Six of a grapple's hinge pins must neither turn nor creep out, yet have to be released with hand tools. Design the seat that holds the locked end of such a pin on the outer face of a plate: the pin is 79.85 mm in diameter, stands 43 mm out of the plate, and has a 17.5 mm cross hole, 20 mm from the plate's face, for an M16 × 140 bolt with a lock nut up to 20 mm high. The heaviest pin carries 1,030 kN, half of it on this side and shared with the plate, and grease friction can twist it with 4 kN m; we need 720 seats a year, for work in grit and rain.

The seat must support the pin and give its bolt something to hold against. I turn a ring from S355, 125 mm outside, 80 mm in the bore and 40 mm long, and weld it to the plate. Welding can shrink or shift it by more than the pin's 0.15 mm play, so the bore is first turned to 77 mm, and finished to the 80 mm drawn after welding, in one line with the plate's hole. The pin's last 3 mm stand proud.

Two flats are milled 116 mm apart, so that the bolt's head and nut seat squarely. Each flat is about 47 mm wide, enough for a 24 mm hexagon and a socket. Toward the plate there is less room: the hexagon's corners pass 6 mm from it, and a 34 mm socket 3 mm. The 8 mm fillet therefore runs along the two round sides only, and stops at the flats. That leaves about 300 mm of weld with a 5.6 mm throat. Half of this side's 515 kN, and the twist's 4 kN m / 0.0625 m = 64 kN, shear it with about 190 MPa at most, which a fillet on S355 bears. A 20 mm nut on the flats ends at 136 mm, within the 140 mm bolt.

The 17.5 mm cross hole is halfway along, with 11 mm of steel on each side. Where the bolt passes from pin to ring, the twist shears it with 4 kN m / 0.08 m = 50 kN at each side. On an M16's 157 mm² that is about 320 MPa, which a 10.9 bolt bears.

The model, in CadQuery:

```python
"""Pin collar."""

import cadquery as cq

CLEARANCE = {8: 9, 10: 11, 12: 13.5, 16: 17.5, 20: 22}
BORE_D = 80
LEAD_IN = 1
BOSS_D = 125
COLLAR_L = 40
COLLAR_FLATS = 116
CROSS_BOLT_D = 16

bore = BORE_D
outside = BOSS_D
flats = COLLAR_FLATS

# ring, with chamfers at both mouths of its bore
collar = (
    cq.Workplane("XY")
    .circle(outside / 2)
    .circle(bore / 2)
    .extrude(COLLAR_L)
    .edges(cq.selectors.RadiusNthSelector(0))
    .chamfer(LEAD_IN)
)

# seats for the cross bolt's head and nut
collar = collar.intersect(
    cq.Workplane("XY").box(flats, 2 * outside, COLLAR_L, centered=(True, True, False))
)

cross_hole = (
    cq.Workplane("YZ", origin=(0, 0, COLLAR_L / 2))
    .circle(CLEARANCE[CROSS_BOLT_D] / 2)
    .extrude(outside / 2, both=True)
)

result = collar.cut(cross_hole)
```
